- Part of the saddle against which an underwater grab presses a pipe: one of two upright walls that run along the saddle's trough.
- Datum: middle of the trough's length, on its upper face. The trough is 1,520 mm long.
- Cross ribs already stand on the trough: 15.9 mm thick and 76 mm high at ±89.5, ±277 and ±465 mm; 12.7 mm thick and 43 mm high at ±630 mm. The wall must go on from above.
- A cover plate lies on both walls. It is level to ±510 mm and then falls to 16 mm above the trough at ±740 mm, with 20 mm inside bends.
- Supports stand over the ribs at ±89.5 and ±465 mm.
- Load: 240 kN upward, at ±277 mm or at ±630 mm, shared by two walls.
- Wet with seawater. Yearly need: 12.

Both the ribs and this wall should run through unbroken, so I halve them into each other. Slots 38 mm deep from below take the six tall ribs, and slots 21.5 mm deep take the end ribs. Each is 0.2 mm wider than its rib, and the joints are then welded.

The wall is laser-cut from 7.9 mm S355. With 240 kN midway between supports, 120 kN goes each way through two walls 76 mm high: 120,000 / (2 x 7.9 x 76) = 100 MPa in shear.

The top edge follows the cover, with a 20 mm radius at each knee, so the weld has no gap there.

The overhang is the tight place. With 240 kN at an end rib, the walls alone would see about 200 MPa in shear beside the support, and about 330 MPa at the end rib, where they have tapered to 46 mm. S355 yields in shear at about 205 MPa, so the trough and the cover must share the load, which a proof load has to show.

The model, in FreeCAD:

```python
"""Saddle spine. A side wall of the saddle's box, halved into the ribs.

It is drawn lying flat: x runs along the trough from its middle, y up from its upper face, and z through the wall's thickness.
"""

import FreeCAD as App
import Part
from FreeCAD import Vector

T8 = 7.94
T13 = 12.7
T16 = 15.88
T19 = 19.05
BOTH = (-1, 1)
SLIP = 0.2  # play of a rib in the slot that it is welded into
WEB_Y = (465, 690)
SPINE_H = 76
SPINE_END = 16
SPINE_L = 1480
SPINE_KNEE = 510
BACK_R = 20
END_RIB_Y = 630
CHEEK_Y = 99  # outer faces of the two inner supports, which are T19 thick
YOKE_Y = CHEEK_Y - T19 / 2
RIBS_Y = [s * y for y in (YOKE_Y, (YOKE_Y + WEB_Y[0]) / 2, WEB_Y[0]) for s in BOTH]
SPINE_FALL = (SPINE_H - SPINE_END) / (SPINE_L / 2 - SPINE_KNEE)
END_RIB_H = round(SPINE_H - SPINE_FALL * (END_RIB_Y + T13 / 2 - SPINE_KNEE), 1)


def slot(x, width, height):
    """Cutter for a rib's slot, centred on the lower edge."""
    return Part.makeBox(width, height, T8, Vector(x - width / 2, -height / 2, 0))


outline = Part.makePolygon([
    Vector(-SPINE_L / 2, 0, 0),
    Vector(SPINE_L / 2, 0, 0),
    Vector(SPINE_L / 2, SPINE_END, 0),
    Vector(SPINE_KNEE, SPINE_H, 0),
    Vector(-SPINE_KNEE, SPINE_H, 0),
    Vector(-SPINE_L / 2, SPINE_END, 0),
    Vector(-SPINE_L / 2, 0, 0),
])
spine = Part.Face(outline).extrude(Vector(0, 0, T8))

knees = [
    e for e in spine.Edges
    if abs(abs(e.CenterOfMass.x) - SPINE_KNEE) < 0.01 and abs(e.CenterOfMass.y - SPINE_H) < 0.01
]
spine = spine.makeFillet(BACK_R, knees)

slots = [slot(s * END_RIB_Y, T13 + SLIP, END_RIB_H) for s in BOTH]
slots += [slot(y, T16 + SLIP, SPINE_H) for y in RIBS_Y]
spine = spine.cut(slots)

result = spine
Part.show(result)
```
